Two shafts in a toy gearbox cross at right angles and must turn at the same speed, about 92 rpm. One gear design is to serve both, so we need 400,000 a year.

Measure along each shaft from the crossing point. Both have a 2.8 mm seat for the gear, with fine straight knurls that stand 0.05 mm over it. The first shaft runs through the crossing, and its 3.6 mm shoulder is at 4 mm, facing outward. The second shaft starts at 4 mm and has its 3.6 mm shoulder at 8.7 mm, facing inward. The case's bearings begin at 8.75 mm on the first shaft and 8.8 mm on the second.

Another gear passes close by and leaves a radius of 7.3 mm free round the first shaft. A slip clutch limits the torque to about 0.1 N m. The gears run in grease.

The same gear has to stop on a shoulder at its small end on one shaft and at its hub on the other. It is therefore 4.7 mm long, from 4 to 8.7 mm, and its 2.74 mm press bore has a lead-in at both ends.

Equal speeds at 90 degrees mean straight bevel teeth on a 45 degree cone. I use 13 teeth, whose module is 1 at a pitch radius of 6.5 mm and 1.11 at the large end. They lie from 4 to 7.2 mm. At a mean radius of 5.6 mm, 0.1 N m puts 18 N on them.

Full teeth would reach a radius of 8.9 mm at the large end and foul the passing gear, so I trim them to 6.9. A 6 mm hub behind them lengthens the grip on the shaft.

Acetal needs no more than the grease. Bevel teeth taper toward the small end, so the gear draws straight out of a mould that parts at the large end.

CAD program (build123d, mm):

```python
"""Mitre gear. Straight bevel teeth at 45 degrees; the cone's apex is the origin. With all its play taken up, the pair keeps a contact ratio of 1.2."""

import math
from build123d import *

Z = Vector(0, 0, 1)
DRAFT = 0.6
LEAD_IN, SEAT_LEAD_IN = 0.3, 0.2  # the chamfer at the mouth of a bore, and of one that is pressed against a shoulder
MODULE = 0.5
BACKLASH = 0.12
MITRE_MODULE, MITRE_TEETH, MITRE_R, MITRE_HUB_D = 1, 13, 6.9, 6
MITRE_TOE = 4
MITRE_HEEL = 7.2
MITRE_HUB = 8.7
SEAT_D = 2.8
GRIP = 0.02


def tan(angle):
    return math.tan(math.radians(angle))


def toward(point, distance, angle):
    return (point[0] + distance * math.cos(math.radians(angle)), point[1] + distance * math.sin(math.radians(angle)))


def peg(foot, way, d, length, draft=DRAFT):
    """A round boss, pin or hole, d across at its foot, that narrows along its way."""
    plane = Plane(Vector(foot), z_dir=way)
    return Solid.make_cone(d / 2, d / 2 - length * tan(draft), length, plane) if draft else Solid.make_cylinder(d / 2, length, plane)


def lead_in(mouth, way, d, size=LEAD_IN):
    """The chamfer that guides a shaft into a bore."""
    return peg(mouth, way, d + 2 * size, 2 * size, 45)


def pressed(d):
    """The bore that grips a seat of that size."""
    return round(d * (1 - GRIP), 2)


def root_r(teeth, shift=0, module=MODULE):
    return module * (teeth / 2 + shift - 1.25)


def flank(teeth, shift, module):
    """One side of an involute tooth: (radius, angle from the tooth's middle) at root, base, middle and tip."""
    pitch, pressure = module * teeth / 2, math.radians(20)
    base, root, tip = pitch * math.cos(pressure), root_r(teeth, shift, module), pitch + module * (shift + (0.85 if shift > 0 else 0.95))
    involute = lambda a: math.tan(a) - a
    half = module * (math.pi / 2 + 2 * shift * math.tan(pressure) - BACKLASH) / (2 * pitch) + involute(pressure)
    start = max(base, root + 0.1)
    return [(r, math.degrees(half - involute(math.acos(base / max(r, start))))) for r in (root, start, (start + tip) / 2, tip)]


def toothed(teeth, side):
    """A ring of teeth with that flank, the first one on +x."""
    edges = []
    for k in range(teeth):
        up, down, following = ([toward((0, 0), r, 360 * j / teeth + s * a) for r, a in side] for j, s in ((k, -1), (k, 1), (k + 1, -1)))
        edges += [Edge.make_line(*up[:2]), Edge.make_three_point_arc(*up[1:]), Edge.make_line(up[3], down[3]),
                  Edge.make_three_point_arc(*down[:0:-1]), Edge.make_line(down[1], down[0]), Edge.make_line(down[0], following[0])]
    return Wire(edges)


pitch, lean, bore = MITRE_MODULE * MITRE_TEETH / 2, math.sqrt(0.5), pressed(SEAT_D)
side = [(r * lean / (pitch - (r - pitch / lean) * lean), a / lean) for r, a in flank(MITRE_TEETH / lean, 0, MITRE_MODULE)]
with BuildPart() as gear:
    add(Solid.make_loft([Pos(0, 0, z) * toothed(MITRE_TEETH, [(r * z, a) for r, a in side]) for z in (MITRE_TOE, MITRE_HEEL)], ruled=True))
    add(peg((0, 0, 0), Z, 2 * MITRE_R, MITRE_HUB, 0), mode=Mode.INTERSECT)
    add(peg((0, 0, MITRE_HEEL), Z, MITRE_HUB_D, MITRE_HUB - MITRE_HEEL, 0))
    Hole(bore / 2, 2 * MITRE_HUB)
    add([lead_in((0, 0, MITRE_TOE), Z, bore, SEAT_LEAD_IN), lead_in((0, 0, MITRE_HUB), -Z, bore, SEAT_LEAD_IN)], mode=Mode.SUBTRACT)

result = gear.part
```
